The top of a greeting robot's steel frame has two flanges that hang down, one for each arm drive. When a child pulls an arm sideways, 38 N m tries to bend a flange outward. Design the piece that ties the flanges together; one goes at their front edges and one at the rear, so 200 a year.

Take the shoulder axis, midway between the flanges, as datum. The flanges' inner faces are 210 mm apart. They are 60 mm wide fore and aft, and a gearbox 53 mm wide sits centred against each; it must still drop out downward. A round neck housing comes down to 22 mm above the axis. The rear piece also holds a push-in cable tie, in a 4.8 mm hole at mid-length, 7 mm below the axis. The tie suits a 3 mm panel.

The gearbox leaves 3.5 mm at each edge of the flange, so the tie between the flanges has to be a flat strip on edge. I take 3 mm S235, laser cut, welded in and painted with the frame. That thickness also suits the cable tie.

The strip is 209.6 mm long, which leaves 0.2 mm at each end for fitting and welding. The welds go on the outside only: the gearbox passes 0.5 mm from the strip's inner face, and a bead in that corner would keep it out. It is 30 mm high, centred on the shoulder axis, so its top stays 7 mm under the neck housing.

If the two strips took the whole 38 N m, each would carry 19 N m in its own plane. At the tie's hole that gives about 53 MPa, far below the steel's 235.

Both strips have the hole, though only the rear one uses it. That keeps one part number.

The model, in CadQuery:

```python
"""Shoulder web."""

import cadquery as cq

SHOULDER_Z = 815
SHEET = 3  # the strip's thickness
SHOULDER_X = 105
WEB_H = 30
WELD_GAP = 0.2
TIE_Z = 808
TIE_HOLE = 4.8


def make_shoulder_web():
    """Two of them box in the shoulder plate's flanges, against a sideways pull on an arm.
    Drawn lying flat: x runs along the shoulder axis and y is up. SHOULDER_Z and TIE_Z are heights above the floor."""
    return (
        cq.Workplane("XY")
        .box(2 * (SHOULDER_X - WELD_GAP), WEB_H, SHEET, centered=(True, True, False))
        .edges("|Z")
        .fillet(1)
        .cut(
            cq.Workplane("XY")
            .center(0, TIE_Z - SHOULDER_Z)
            .circle(TIE_HOLE / 2)
            .extrude(SHEET)
        )
    )


result = make_shoulder_web()
```
